- Carries a safety scanner in a corner of a mobile robot's base and lets its beam be levelled.
- Datum: robot centre; x forward, y to the side, heights from the floor.
- Scanner: 80 x 80 mm base centred on (341, 298), underside at 132 mm, 0.8 kg, four M5 threads in a 56 mm square.
- Three M6 studs rise from the floor plate (top at 104 mm) to 150 mm, at (308, 240), (366, 240) and (286, 326).
- Adjustment: 5 mm up and down, fine enough to set the tilt to about 0.2°. The setting must survive removal of the scanner.
- Room: walls at x 294 (inside y 290) and x 384, and at y 344.
- Two per robot, so 100 a year.

Three points define a plane, so the scanner sits on a flat shelf held between nuts on the three studs. The nuts below set height and tilt, and thread lock keeps them there when the shelf comes off. A sixth of a turn moves a nut 0.17 mm. Over the 58 and 86 mm between studs that tilts the beam by 0.1 to 0.2°.

For 0.8 kg, 3 mm of 5052-H32 is ample. It needs no bends: it is laser cut and powder coated.

The outline is the smallest L that holds the scanner and leaves about 10 mm from each stud to the edge: a 78 x 108 mm plate with a 22 mm wide ear to the third stud. It stays 4 mm off the inner wall, and 8 and 6 mm off the outer ones. Stud holes are 6.6 mm, so the shelf can tilt without binding.

CAD program (CadQuery, mm):

```python
"""Scanner bracket. A shelf on three studs. The nuts under it level the beam, and keep their setting when the scanner is taken off"""

import cadquery as cq

CLEAR = {3: 3.4, 4: 4.5, 5: 5.5, 6: 6.6, 8: 9, 10: 11}  # clearance holes, ISO 273 medium
MEDIUM = 3
SCANNER_X = 341
SCANNER_Y = 298
SCANNER_W = 80
SCANNER_HOLES = 56
SCAN_Z, SCAN_RISE = 190, 58  # the beam stays under the 200 mm of the lying test piece of ISO 3691-4
SCANNER_Z = SCAN_Z - SCAN_RISE
LEVELLING_STUDS = [(308, 240), (366, 240), (286, 326)]
STUD_RIM = 10

(x0, y0), _, (ear_x, ear_y) = LEVELLING_STUDS
x1, y1 = SCANNER_X + SCANNER_W / 2 - STUD_RIM / 2, SCANNER_Y + SCANNER_W / 2
bracket = (
    cq.Workplane("XY", origin=(0, 0, SCANNER_Z - MEDIUM))
    .polyline([
        (x0 - STUD_RIM, y0 - STUD_RIM),
        (x1, y0 - STUD_RIM),
        (x1, y1),
        (ear_x - STUD_RIM, y1),
        (ear_x - STUD_RIM, ear_y - STUD_RIM),
        (x0 - STUD_RIM, ear_y - STUD_RIM),
    ])
    .close()
    .extrude(MEDIUM)
    .edges("|Z")
    .fillet(5)
    .faces(">Z")
    .workplane(origin=(0, 0, 0))
    .pushPoints(LEVELLING_STUDS)
    .hole(CLEAR[6])
    .faces(">Z")
    .workplane(origin=(SCANNER_X, SCANNER_Y, 0))
    .rarray(SCANNER_HOLES, SCANNER_HOLES, 2, 2)
    .hole(CLEAR[5])
)

result = bracket
```
